At each end of its swing, a powered arm joint needs a cushion before it hits metal. Each product has four, so 400 a year.

Angles start at the solid stop face, radii at the joint's axis. A steel lug on the hub, reaching from 17.5 to 23.7 mm radius, with a 2.1 mm fillet at its root, should first touch the cushion 11.5° ahead of the face, and must then still reach the face. The cushion lives between the hub, 17.5 mm radius, and an aluminium ring whose inner wall is at 24 mm ahead of the face and at 22 mm behind it. The space is 6.5 mm high, with a bearing below and gears above.

Behind the face the ring can be cut to suit you, out to 28 mm radius and 33° back. Nothing else can hold the part, and it must not creep out under repeated knocks.

It has to absorb about 1.3 J from the motor's rotor. There is gear grease about.

At a mean radius of 19.75 mm, 11.5° is a stroke of 4 mm. Taking 1.3 J over it needs a mean force of 325 N. The pad's section is 3.7 × 5.5 mm, so that is 16 MPa, a job for hard polyurethane of 64 Shore D. It is milled from plate. The energy figure and the pad both need a drop test.

Polyurethane changes shape but hardly changes volume. The pad is about 14.5 mm long, and squeezed to 10.5 its section grows from 20 to 28 mm². The space offers 4.5 × 6.5 = 29 mm², so the pad is kept 0.4 mm clear at each side and 0.5 mm above and below. A larger section would lock solid before the lug reached the metal.

A 3.3 mm neck and a 4.5 mm knob, 26° behind the face, key it into the ring. The inner corner of the free end is rounded by 1.8 mm, to make room for the fillet at the lug's root.

CAD program (CadQuery, mm):

```python
"""Stop pad. A buffer of 64 Shore D, 14.5 long, guided between the hub and the aluminium ring, here called the retainer. Its stroke takes the 1.3 J that the rotor brings through the gears at full speed."""

import math
import cadquery as cq

LIFT_OVERRUN = 12
BEARING_Z = -12
BEARING_W = 7
RETAINER_Z = BEARING_Z + 2 * BEARING_W
RING_Z = 8.5
RETAINER_BORE_R = 17.9
STOP_PLAY = 0.5
STOP_PAD_R = 21.6
STOP_PAD_T = RING_Z - RETAINER_Z - 2 * STOP_PLAY
STOP_PAD_PROUD = LIFT_OVERRUN - 0.5
STOP_KEY_AT, STOP_KEY_R, STOP_KEY_W, STOP_KEY_D, STOP_KEY_PRESS = 26, 25, 3.3, 4.4, 0.1  # the pad's knob, so many degrees behind the stop face


def polar(radius, degrees):
    return radius * math.cos(math.radians(degrees)), radius * math.sin(math.radians(degrees))


def stop_pad_plan(inner, outer, start, knob):
    """The pad's outline, with the knob on +x: an arc that ends in a neck and a knob."""
    a0 = start - STOP_KEY_AT
    half = STOP_KEY_W / 2
    a_inner = math.degrees(math.asin(half / inner))
    a_outer = -math.degrees(math.asin(half / outer))
    neck_x = STOP_KEY_R - math.sqrt((knob / 2) ** 2 - half**2)
    return (
        cq.Workplane("XY")
        .moveTo(*polar(inner, a0))
        .lineTo(*polar(outer, a0))
        .threePointArc(polar(outer, (a0 + a_outer) / 2), polar(outer, a_outer))
        .lineTo(neck_x, -half)
        .threePointArc((STOP_KEY_R + knob / 2, 0), (neck_x, half))
        .lineTo(*polar(inner, a_inner))
        .threePointArc(polar(inner, (a0 + a_inner) / 2), polar(inner, a0))
        .close()
    )


pad = stop_pad_plan(
    RETAINER_BORE_R, STOP_PAD_R, -STOP_PAD_PROUD, STOP_KEY_D + STOP_KEY_PRESS
).extrude(STOP_PAD_T / 2, both=True)

# both ends of the neck
pad = (
    pad.edges("|Z")
    .filter(lambda e: abs(abs(e.Center().y) - STOP_KEY_W / 2) < 0.01 and e.Center().x > RETAINER_BORE_R)
    .fillet(1.2)
)

# inner corner of the stop face
pad = (
    pad.edges("|Z")
    .edges(cq.selectors.NearestToPointSelector((*polar(RETAINER_BORE_R, -STOP_PAD_PROUD - STOP_KEY_AT), 0)))
    .fillet(1.8)
)

result = pad.rotate((0, 0, 0), (0, 0, 1), STOP_KEY_AT)
```
